Two short pivots carry the wrist of a humanoid robot, one on each side, and let it bend by 105 degrees each way. Measured outward from the face of the wrist piece that holds it, each pivot sits in a 10 H7 bore at least 5.6 mm deep, and turns in a lined bush of 10.06 mm bore that reaches from 1.9 to 6.9 mm, with an 18 mm flange facing the wrist. The radial load reaches 0.8 kN when the drive chain pulls hardest. The wrist must also be kept from sliding sideways by more than a few tenths. The maker needs 200 a year.

A pivot that is fixed in the wrist and turns in the bush is a turned part, made from 42CrMo4 bar in one clamping so that both diameters run true to each other.

The inner end is 10.03 mm and is pressed 4.4 mm deep into the H7 bore, with a taper to start it. The outer end, 10.00 mm, runs in the bush. Between them a collar 13 mm across and 1.7 thick does two jobs: it stops the pin at the right depth, and it ends 0.2 mm short of the bush's flange. With one pin on each side, the wrist is held sideways without any further part, and the pin can't work its way out.

A 7 mm bore runs through. Even so, 0.8 kN acting 4.25 mm from the holding face gives only about 45 MPa in bending. Blackening protects the steel without changing the fits.

The part in CadQuery (millimetres):

```python
"""Wrist pin."""

import cadquery as cq

WRIST_PIN = [(3.5, -4.4), (4.7, -4.4), (5.015, -3.8), (5.015, 0), (6.5, 0), (6.5, 1.7), (5, 1.7), (5, 6.6), (4.7, 6.9), (3.5, 6.9)]  # its collar is shut in behind the bush, with 0.2 of end play on each side

# (radius, height), revolved about Z
result = cq.Workplane("XZ").polyline(WRIST_PIN).close().revolve(360, (0, 0), (0, 1))
```
